The frame carries a tilting phone mount and its servo on a crawler's deck. Measure from the tilt axis at the frame's inner face, with depth outboard. The mount's hub brings two bearings: 12 x 21 x 5 mm, flush with the face, which must take thrust both ways, and 10 x 19 x 5 mm, starting 12.5 mm deep, free to float. The servo's lugs seat 29 mm deep, M3 holes 48 x 10 mm centred 10 mm to the rear; its case, 40 x 20 mm, stands 8.5 mm inward of them. The deck is 26 mm below, with M4 screws ±11 mm fore and aft, 8 and 30 mm deep. A cover sits 23 mm above, with four M4 screws, 11.3 mm fore, aft, inboard and outboard of a point 20.5 mm deep. A 3 mm cable crosses below. Bumps put 27 N some 60 mm inboard; the servo stalls at 2.4 N m. Dry; 100 a year.

Two bearings and a servo have to share one axis, so I mill the frame from a single block of 6061-T6. A printed one would creep at the seats.

Both bearing bores are cut from the inner face. The first seat is 21.03 mm, 5 deep: its bearing is bonded against a shoulder and so holds thrust both ways. The 19 mm bore goes on to 18 mm deep, which leaves the second bearing 0.5 to float before a 17 mm lip. With 12.5 mm between them, a bump of 27 N loads the first with about 160 N, little for a ball bearing.

The web is 29 mm thick, so the lugs seat straight on it. The servo's pocket is 41.4 x 20.8 mm and 9 deep: loose enough for the spline to centre the servo before its screws are tightened. Drilled corners clear its square case.

Above and below, flanges run on to 36 mm and give the deck and cover screws their depth. A 6 x 6 mm duct in the foot passes the cable.

CAD program (CadQuery, mm):

```python
"""Servo frame. A channel on its side: the web holds the servo and both bearings in line, the flanges take deck and housing. The first bearing's face is at z = 0; x points to the rear, y up and z inboard, so depth runs to -z."""

import math
import cadquery as cq


def on_circle(count, circle, start=0):
    return [(circle / 2 * math.cos(a), circle / 2 * math.sin(a)) for a in (math.radians(start + k * 360 / count) for k in range(count))]


PITCH = {2: 0.4, 3: 0.5, 4: 0.7}
LEAD_IN = 0.4
PLATE = 4
SIDES = (-1, 1)
BODY_SCREW_L = 10
BEARING_W = 5
BOND_GAP = 0.03
TILT_H = 26
HOUSING_H = 52
HOUSING_WALL = 3
DIAMOND_X, HUB_SQUARE = -50.5, 16
DIAMOND = [(DIAMOND_X + x, y) for x, y in on_circle(4, HUB_SQUARE * 2**0.5)]
FRAME_X, FRAME_T, FRAME_WEB, FRAME_JAW = -30, 36, 29, 24
FRAME_FRONT, FRAME_BACK, FRAME_TAIL, TAIL_H, FRAME_FILLET = -19, 17, 39, 24, 7
FLANGE_END = FRAME_BACK + 2.5
FRAME_TOP = HOUSING_H - HOUSING_WALL - TILT_H
FRAME_FEET = [(x, s * 11) for x in (-38, -60) for s in SIDES]
DUCT_W, DUCT_H = 6, 6
BEARING_D = 21
SEAT_D = BEARING_D + BOND_GAP
TAIL_D = 19
TAIL_AT = -12.5
TAIL_FLOAT = 0.5
SEAT_LIP_D = 17
TAIL_SEAT_DEPTH = BEARING_W + TAIL_FLOAT - TAIL_AT
SERVO_OFFSET = 10
SERVO_TOP = 8.5
LUG_T = 2.5
POCKET_L, POCKET_W, POCKET_DEPTH, POCKET_CORNER, SERVO_SCREW_L = 41.4, 20.8, SERVO_TOP + 0.5, 3.3, 8  # takes cases up to 40.7 x 20.2
CORNER_DRILL, CORNER_INSET = 4.5, 1.9
POCKET_RELIEFS = [(SERVO_OFFSET + u * (POCKET_L / 2 - CORNER_INSET), v * (POCKET_W / 2 - CORNER_INSET)) for u in SIDES for v in SIDES]
SERVO_HOLES = [(SERVO_OFFSET + u * 24, v * 5) for u in SIDES for v in SIDES]  # 48 x 10


def thread_depths(d, engaged):
    """How deep a blind hole is tapped and drilled for a screw that goes so far in."""
    tapped = engaged + 1.5 * PITCH[d]
    return round(tapped + 0.05, 1), round(tapped + 1.5 * PITCH[d] + 0.1, 1)


def tapped_holes(plane, points, d, engaged):
    """Cutter for blind threads at the points, running along the plane's normal."""
    tapped, drilled = thread_depths(d, engaged)
    threads = plane.pushPoints(points).circle(d / 2).extrude(tapped)
    cores = plane.pushPoints(points).circle((d - PITCH[d]) / 2).extrude(drilled)
    return threads.union(cores)


web_face = cq.Workplane("XY", origin=(0, 0, -FRAME_WEB))
top_face = cq.Workplane("XZ", origin=(0, FRAME_TOP, 0))
foot_face = cq.Workplane("ZX", origin=(0, -TILT_H, 0))

frame = (
    cq.Workplane("XY")
    .moveTo(FRAME_FRONT, -TILT_H)
    .rect(FRAME_BACK - FRAME_FRONT, TILT_H + FRAME_TOP, centered=False)
    .extrude(-FRAME_T)
    .union(cq.Workplane("XY").rect(FRAME_TAIL, TAIL_H, centered=(False, True)).extrude(-FRAME_T))
    .edges("|Z")
    .filter(lambda e: abs(e.Center().x - FRAME_BACK) < 1e-6 and abs(abs(e.Center().y) - TAIL_H / 2) < 1e-6)
    .fillet(FRAME_FILLET)
)

# Jaw between the flanges, and the tail cut back to the web
frame = frame.cut(web_face.rect(4 * FRAME_TAIL, FRAME_JAW).extrude(-FRAME_T))
frame = frame.cut(web_face.moveTo(FLANGE_END, 0).rect(FRAME_TAIL, 2 * TILT_H, centered=(False, True)).extrude(-FRAME_T))

# Servo pocket with drilled corners
pocket = web_face.moveTo(SERVO_OFFSET, 0).rect(POCKET_L, POCKET_W).extrude(POCKET_DEPTH).edges("|Z").fillet(POCKET_CORNER)
reliefs = web_face.pushPoints(POCKET_RELIEFS).circle(CORNER_DRILL / 2).extrude(POCKET_DEPTH)
frame = frame.cut(pocket).cut(reliefs)

# Both bearing seats with their lead-ins, and the lip behind them
bore = (
    cq.Workplane("XZ")
    .polyline([
        (0, 0),
        (SEAT_D / 2 + LEAD_IN, 0),
        (SEAT_D / 2, -LEAD_IN),
        (SEAT_D / 2, -BEARING_W),
        (TAIL_D / 2 + LEAD_IN, -BEARING_W),
        (TAIL_D / 2, -BEARING_W - LEAD_IN),
        (TAIL_D / 2, -TAIL_SEAT_DEPTH),
        (SEAT_LIP_D / 2, -TAIL_SEAT_DEPTH),
        (SEAT_LIP_D / 2, -FRAME_T),
        (0, -FRAME_T),
    ])
    .close()
    .revolve(360, (0, 0, 0), (0, 1, 0))
)
frame = frame.cut(bore)

# Threads for servo, housing and deck
frame = frame.cut(tapped_holes(web_face, SERVO_HOLES, 3, SERVO_SCREW_L - LUG_T))
frame = frame.cut(tapped_holes(top_face, [(y, x - FRAME_X) for x, y in DIAMOND], 4, BODY_SCREW_L - HOUSING_WALL))
frame = frame.cut(tapped_holes(foot_face, [(x - FRAME_X, y) for x, y in FRAME_FEET], 4, BODY_SCREW_L - PLATE))

# Cable duct
frame = frame.cut(cq.Workplane("XY").moveTo(0, -TILT_H).rect(DUCT_W, 2 * DUCT_H).extrude(-FRAME_T))

result = frame
```
